Cover for a solder-wire feeder, 400 a year. It closes top, front and bottom between two side walls, and slides on from the front. Datum: front face of the back plate; x from the left wall's outer face, height from the cover's underside.

- Side walls: outer faces at x 0 and 66, front edges 75.8 mm ahead, height 1.4 to 78.6, front corners rounded 5.5 mm. M3 threads in the front edges at x 3.2 and 62.8, heights 26 and 61.
- Motor inside: its front is 75.1 mm ahead.
- A release tab hangs down through the bottom at x 19 to 27, 69.5 to 71.8 mm ahead. It moves 3.6 mm forward. Below height −1 it widens.
- The right wall has a foot, x 59.6 to 66, that continues downward from the back plate to 38 mm ahead.

It is touched daily and sees flux fumes.

Three faces between two flat walls make a U, folded twice from one 1.21 mm sheet of 5052, which bends without cracking and gets a brushed finish. The inside radius is 5 mm, so the walls' 5.5 mm corners clear it. The front's inner face touches the walls' edges at 75.8 mm and passes the motor with 0.6 mm to spare.

Because the cover slides on from the front, whatever hangs through the bottom needs a way in from the rear edge. An 11 mm slot runs the full depth for the release tab. It carries on up the front as a notch 16 mm high, since the tab stands close to the bend. The right rear corner of the bottom is cut away for the wall's foot, with 0.5 mm of play.

The rear edges stop 0.5 mm short of the back plate, so the screws seat the front first. There are also eight 1.5 mm vents and a second, 6 mm notch.

The part in CadQuery (millimetres):

```python
"""Feeder cover. The brief's datum lies at x 62, y -22, z 164 here, and the front looks to -Y."""

import cadquery as cq

CLEAR = {3: 3.4, 4: 4.5, 5: 5.5, 6: 6.6, 8: 9}
GA18 = 1.21
PLATE_6 = 6.35

FEEDER_Y = -22
FEEDER, FEEDER_R = (62, 128, -99, 164, 244), 5
CHEEK_XS = (FEEDER[0] + PLATE_6 / 2, FEEDER[1] - PLATE_6 / 2)
FEEDER_COVER_SCREWS = [(x, z) for x in CHEEK_XS for z in (190, 225)]
FEEDER_VENTS, FEEDER_NOTCHES = [(x, z) for x in (81, 92, 103, 112) for z in (203, 218)], ((79, 90), (110, 116))
SOCKET_FOOT = (-60, 163)


def block(x0, x1, y0, y1, z0, z1):
    return cq.Workplane(origin=(x0, y0, z0)).box(x1 - x0, y1 - y0, z1 - z0, centered=False)


x0, x1, front, low, top = FEEDER
inside = (
    block(x0, x1, front + GA18, FEEDER_Y, low + GA18, top - GA18)
    .edges("|X and <Y")
    .fillet(FEEDER_R)
)
cover = (
    block(x0, x1, front, FEEDER_Y - 0.5, low, top)
    .edges("|X and <Y")
    .fillet(FEEDER_R + GA18)
    .cut(inside)
    .copyWorkplane(cq.Workplane("XZ", origin=(0, front, 0)))
    .pushPoints(FEEDER_COVER_SCREWS)
    .hole(CLEAR[3], GA18)
    .copyWorkplane(cq.Workplane("XZ", origin=(0, front, 0)))
    .pushPoints(FEEDER_VENTS)
    .hole(1.5, GA18)
)
for u0, u1 in FEEDER_NOTCHES:
    cover = cover.cut(block(u0, u1, front, front + 14, low, low + 16))
cover = cover.cut(block(*FEEDER_NOTCHES[0], front, FEEDER_Y, low, low + GA18))  # it slides on past the release tab
cover = cover.cut(block(x1 - PLATE_6 - 0.5, x1, SOCKET_FOOT[0] - 0.5, FEEDER_Y, low, low + GA18))

result = cover
```
